A robot's elbow joint needs a housing that hangs from the upper arm and holds the joint's module. Datum: elbow centre, x along the hinge, z up.

- Module: output face at x = 31.5, gear 70 mm across, flange seated at x = 5 with six M3 on 64 mm and a 3 mm pin, 3.5 mm proud, on the same circle at y = −27.7, z = 16, body 58 mm back to x = −32.
- Upper arm: a 46 mm socket with its floor at z = 66 and its mouth at z = 58; six M3 threads, 7 deep, on 35 mm; holes for two 3 mm dowels on 40 mm, at 12° and 168°. Below it the arm is open 55 mm wide.
- The forearm's fork turns round the housing, −10 to 120°. Its gap is 65 mm wide and its floor lies 50 mm from the hinge.
- Cables leave the module's back and go up into the arm.
- Bung: a nylon plate under the barrel, with six 6.7 mm pegs on 35 mm, shuts the holes through which the neck's screws are driven. One M2 screw at x = 1.25 holds it.
- Moment at z = 66: 18.5 N·m held all day, 40 N·m at the module's peak torque.
- Yearly need: 200.

A barrel across the arm with a neck on top is a cored shape, so it is sand cast in A356 and machined only at its seats. The barrel is 76 mm across, 3 mm more in radius than the gear, and 62 long, which leaves 1.5 mm to each cheek of the fork.

The neck ends in a machined spigot that enters the socket by 8 mm. Below it the neck flares at 15° and runs into the barrel with a 10 mm radius. Six M3 screws inside hold the joint; the most loaded takes 4 × 18.5 / (6 × 0.035) = 350 N all day and 4 × 40 / (6 × 0.035) = 760 N at the peak, both well within an M3's preload. Their heads lie inside the neck, so six 7 mm holes in the barrel's underside let a driver through before the module goes in.

A 26 mm hole in the neck's top passes the cables, and a slot 8.4 mm wide in the barrel's rear end brings them past the module.

The model, in CadQuery:

```python
"""Elbow core."""

import math
import cadquery as cq

J4_FACE = 31.5  # beside the elbow centre
CLEAR = {2: 2.4, 2.5: 2.9, 3: 3.4, 4: 4.5, 5: 5.5}  # ISO 273 medium
LEAD = 0.5  # lead-in of milled seats
SLIP = 0.04  # comes off a spigot that slides or is bonded in its seat
DOWEL_PLAY = 0.02  # a dowel is pressed into one piece (m6 in H7) and slides into the other
WALL = 3.5  # cast wall
STOCK = 2  # left on a casting for machining

# Medium joint module
GEAR_D, GEAR_LEN = 70, 23
MOUNT_PCD, MOUNT_M, MOUNT_N = 64, 3, 6
BODY_D = 58
SEAT_DOWEL = (3, 10)  # diameter, length

FLANGE = 3.5
COVER_NOTCH = 8
MOUNT_T = 7.5  # flange that a module is screwed to
LINK_DOWEL, LINK_DOWEL_DEPTH = (3, 8), 4.5  # clocks a hub or neck to its link
ELBOW_CORE_D, ELBOW_CORE_LEN = 76, 62
ELBOW_NECK_D, ELBOW_NECK_Z, ELBOW_NECK_TOP, ELBOW_NECK_FLARE, ELBOW_NECK_BLEND = 46, 57, 66, 15, 10
ELBOW_NECK_PCD, ELBOW_NECK_SCREWS, ELBOW_NECK_BORE, ELBOW_NECK_T = 35, 6, 22, 7
ELBOW_PIN_PCD, ELBOW_PIN_ANGLE = 40, 12
ELBOW_NECK_HOLE, ELBOW_HEADS_D, ELBOW_HEADS_H, ELBOW_WINDOW_X = 26, 41, 7, 23  # the screws' seat is faced through the hole; the neck opens into the gear's seat
ELBOW_WAY_X, ELBOW_WAY_Z = 22, (25, 31)  # cable way past the module's cover
ACCESS_D = 7  # passes an M3 head and its driver
UP = cq.Plane.XY()
EAST = cq.Plane(origin=(0, 0, 0), xDir=(0, 0, 1), normal=(1, 0, 0))
CENTRE = [(0, 0)]

HALF = ELBOW_CORE_LEN / 2
SHELF = J4_FACE - GEAR_LEN - FLANGE  # the module's seat in the barrel


def circle_of(pcd, count, start=0):
    return [(pcd / 2 * math.cos(a), pcd / 2 * math.sin(a)) for a in (math.radians(start + 360 * k / count) for k in range(count))]


def turn(section, on=UP):
    """Revolves a half section of (diameter, z) about the plane's normal."""
    return (
        cq.Workplane(cq.Plane(on.origin, on.xDir, -on.yDir))
        .polyline([(d / 2, z) for d, z in section])
        .close()
        .revolve(360, (0, 0, 0), (0, 1, 0))
    )


def boss(d, z0, z1, on=UP, at=CENTRE):
    return cq.Workplane(on).workplane(offset=z0).pushPoints(at).circle(d / 2).extrude(z1 - z0)


def seat(d, mouth, floor, on=UP, past=1):
    """A bore with a lead-in at its mouth."""
    return turn([(0, floor), (d, floor), (d, mouth - LEAD), (d + 2 * (LEAD + past), mouth + past), (0, mouth + past)], on)


def neck_d(z):
    return ELBOW_NECK_D + 2 * (ELBOW_NECK_Z - z) * math.tan(math.radians(ELBOW_NECK_FLARE))


NECK_HOLES = circle_of(ELBOW_NECK_PCD, ELBOW_NECK_SCREWS)
NECK_PINS = [circle_of(ELBOW_PIN_PCD, 1, angle)[0] for angle in (ELBOW_PIN_ANGLE, 180 - ELBOW_PIN_ANGLE)]

# Outside: a flared neck blended into the barrel, which is then cut to length
outside = (
    turn([(0, 10), (neck_d(10), 10), (ELBOW_NECK_D, ELBOW_NECK_Z), (ELBOW_NECK_D, ELBOW_NECK_TOP), (0, ELBOW_NECK_TOP)])
    .union(boss(ELBOW_CORE_D, -ELBOW_CORE_LEN, ELBOW_CORE_LEN, EAST))
    .edges("%BSPLINE")
    .fillet(ELBOW_NECK_BLEND)
    .intersect(cq.Workplane("XY").box(ELBOW_CORE_LEN, 100, 150).translate((0, 0, 25)))
)

# Room in the neck, clear of the mounting flange and the gear's seat
roof = ELBOW_NECK_TOP - ELBOW_NECK_T - STOCK
neck_room = (
    turn([
        (0, 22), (neck_d(28) - 2 * WALL, 22), (neck_d(28) - 2 * WALL, 28), (neck_d(roof) - 2 * WALL, roof),
        (ELBOW_NECK_BORE, roof), (ELBOW_NECK_BORE, ELBOW_NECK_TOP + 22), (0, ELBOW_NECK_TOP + 22),
    ])
    .cut(turn([
        (0, SHELF - MOUNT_T), (ELBOW_CORE_D + 1, SHELF - MOUNT_T), (ELBOW_CORE_D + 1, SHELF - 1), (GEAR_D + 1, SHELF - 1),
        (GEAR_D - 1, SHELF + 0.5), (GEAR_D - 1, SHELF + STOCK), (0, SHELF + STOCK),
    ], EAST))
    .cut(boss(ELBOW_CORE_D + 1, ELBOW_WINDOW_X, 40, EAST))
)

# Room in the barrel: the gear's seat, the mounting flange, the motor's room and the rear ring
cavity = ELBOW_CORE_D - 2 * WALL
barrel_room = turn([
    (0, HALF + 22), (GEAR_D - 2 * STOCK, HALF + 22), (GEAR_D - 2 * STOCK, SHELF + STOCK), (BODY_D - 3, SHELF + STOCK), (BODY_D - 3, SHELF - MOUNT_T),
    (cavity, SHELF - MOUNT_T), (cavity, 3 - HALF), (BODY_D - 3, 3 - HALF), (BODY_D - 3, -HALF - 22), (0, -HALF - 22),
], EAST)

BUNG_SCREW = [(SHELF - MOUNT_T / 2, 0)]

core = outside.cut(neck_room.union(barrel_room))

# Seats and holes for the module
core = (
    core.cut(seat(GEAR_D, HALF, SHELF, EAST))
    .cut(boss(BODY_D + 0.6, SHELF, SHELF - MOUNT_T - 1, EAST))
    .cut(boss(MOUNT_M, SHELF, SHELF - MOUNT_T, EAST, circle_of(MOUNT_PCD, MOUNT_N, 180 / MOUNT_N)))
    .cut(boss(SEAT_DOWEL[0] + DOWEL_PLAY, SHELF, SHELF - MOUNT_T, EAST, circle_of(MOUNT_PCD, 1, 360 / MOUNT_N)))
    .cut(seat(BODY_D, 3 - HALF, -HALF, EAST))
)

# Spigot of the neck
spigot_d = ELBOW_NECK_D - SLIP
core = core.cut(turn([
    (spigot_d, ELBOW_NECK_Z), (spigot_d, ELBOW_NECK_TOP - LEAD), (spigot_d - 2 * LEAD, ELBOW_NECK_TOP),
    (60, ELBOW_NECK_TOP), (60, ELBOW_NECK_Z),
]))

# Screws and dowels of the neck; each blind reamed hole has its drill 1 deeper
core = (
    core.cut(boss(CLEAR[3], ELBOW_NECK_TOP, 50, at=NECK_HOLES))
    .cut(boss(LINK_DOWEL[0] - 0.2, ELBOW_NECK_TOP, ELBOW_NECK_TOP - LINK_DOWEL_DEPTH - 1, at=NECK_PINS))
    .cut(boss(LINK_DOWEL[0], ELBOW_NECK_TOP, ELBOW_NECK_TOP - LINK_DOWEL_DEPTH, at=NECK_PINS))
    .cut(boss(ELBOW_NECK_HOLE, ELBOW_NECK_TOP, 50))
    .cut(boss(ELBOW_HEADS_D, ELBOW_NECK_TOP - ELBOW_NECK_T, ELBOW_NECK_TOP - ELBOW_NECK_T - ELBOW_HEADS_H))
    .cut(boss(ACCESS_D, 0, -ELBOW_CORE_D, at=NECK_HOLES))
    .cut(boss(2, 0, -ELBOW_CORE_D, at=BUNG_SCREW))
)

# Cable way
way_w = COVER_NOTCH + 0.4
cable_way = (
    cq.Workplane("YZ")
    .workplane(offset=-HALF)
    .center(0, sum(ELBOW_WAY_Z) / 2)
    .slot2D(ELBOW_WAY_Z[1] - ELBOW_WAY_Z[0] + way_w, way_w, 90)
    .extrude(HALF - ELBOW_WAY_X)
)

result = core.cut(cable_way)
```
